A robot's push rod lies in an open seat and must be held down. Two of these parts do it, one each side of the rod's collar; 48 a year.

Heights are from the rod's axis:
- The rod is 7 mm thick, with a flat on top at 0.2 mm. The part presses there.
- The seat's floor on both sides is at 0, in a notch 22 mm wide. The part must not rest on it.
- Two M2.5 cap screws, 6.5 mm each side of the axis and 3.3 mm from the collar's face, thread into the floor. Heads are 4.5 mm wide and 2.5 mm high and must not stand proud.
- At peak thrust the rod lifts with 190 N at each screw, which is tightened to 1,000 N.
- Along the rod there is 6.5 mm of room, from the collar's face to the block's edge. Nothing else places the part.

With 6.5 mm of room along the rod, 1/4 inch round bar (6.35 mm) fits as it comes. It is sawn to 21.5 mm, which leaves 0.25 mm at each end of the notch. 303 stainless machines well and needs no plating.

A flat is milled 2.8 mm below the bar's axis, about 3 mm wide. It rests on the rod's flat, 0.2 mm above the floor, so the screws' pull goes into the rod: 1,000 N each against 190 N of lift.

The screw heads sink into 4.8 mm counterbores that leave 2 mm of steel under them. The heads then end about 1.5 mm below the bar's top.

The screw holes are 2.6 mm, closer than usual, because only the screws keep the bar off the collar. The clearance there is about 0.1 mm.

The part in build123d (millimetres):

```python
"""Clamp bar. It lies along X; Z = 0 is its axis."""

from build123d import *

BAR_D = 6.35
BAR_LENGTH = 21.5
BAR_SCREWS = 13
BAR_SPOT = 4.8
BAR_CENTRE, BAR_SEAT = 2.8, 2  # axis and screw seats above the bar's flat
BAR_HOLE = 2.6  # close on the screws, which place the bars
DOWN = (Align.CENTER, Align.CENTER, Align.MAX)


def hole(d, depth):
    Cylinder(d / 2, depth, align=DOWN, mode=Mode.SUBTRACT)


with BuildPart() as bar:
    Cylinder(BAR_D / 2, BAR_LENGTH, rotation=(0, 90, 0))
    with Locations((0, 0, -BAR_CENTRE)):
        Box(BAR_LENGTH, BAR_D, BAR_D, align=DOWN, mode=Mode.SUBTRACT)
    with Locations((0, 0, BAR_D / 2)), GridLocations(BAR_SCREWS, 0, 2, 1):
        hole(BAR_SPOT, BAR_D / 2 + BAR_CENTRE - BAR_SEAT)
        hole(BAR_HOLE, BAR_D)

result = bar.part
```
